An infrared lamp on a tunnel robot switches itself by a daylight sensor in its middle. Its own light, thrown back from close by, can fool the sensor.

Needed: a shade in front of the sensor that leaves the lamp's ring of light free.

- Datum: the outer face of the lamp's acrylic window, on the lamp's axis.
- The sensor looks straight out along the axis, through the window, which is of a black grade that passes infrared.
- The lamp's light leaves its reflector outside a 26 mm circle.
- The window lies 3 mm deep in a round mouth 36 mm across. Nothing may stand out of the mouth.
- Damp air, cleaning with a cloth. The window must not be drilled.
- 120 a year.

The shade is an opaque black acrylic disc with a small hole, bonded to the window. Acrylic on acrylic expands alike, so the bond isn't strained, and the window stays undrilled. Lamp light that leans inward strikes the disc's back, and a white one would throw it onto the sensor right behind. So the acrylic is coloured with carbon black, which stops infrared too, unlike the window's grade.

It is 24 mm across, 1 mm inside the ring of light all round, so it shades the middle and takes from the lamp only light that leans inward. The 4 mm hole lets daylight in along the axis. Over the disc's 2.7 mm thickness it cuts off whatever arrives more than about 56° from the axis, which is where light scattered from close beside the lamp comes from. Lamp light thrown back from straight ahead still gets in, as the daylight does.

At 3 mm thick the disc would fill the mouth's whole depth and leave no room for the bond: a film of 0.1 mm would make it stand out by as much. At 2.7 mm it leaves 0.3 mm for film and tolerances, and can't be knocked. It is turned from rod, hole and outside in one chucking. The outer front edge has a 0.5 mm chamfer, so that a cloth doesn't catch on it.

CAD program (CadQuery, mm):

```python
"""Pod eye. Shades the daylight sensor from the infrared ring round it. Acrylic with carbon black, which stops infrared."""

import cadquery as cq

LEAD = 0.5  # chamfer of the outer front edge
POD_EYE = (24, 4, 2.7)  # outside, hole and thickness, which leaves 0.3 of the mouth's depth for the bond

result = (
    cq.Workplane("XY")
    .circle(POD_EYE[0] / 2)
    .circle(POD_EYE[1] / 2)
    .extrude(POD_EYE[2])
    .faces(">Z")
    .edges(cq.selectors.RadiusNthSelector(-1))
    .chamfer(LEAD)
)
```
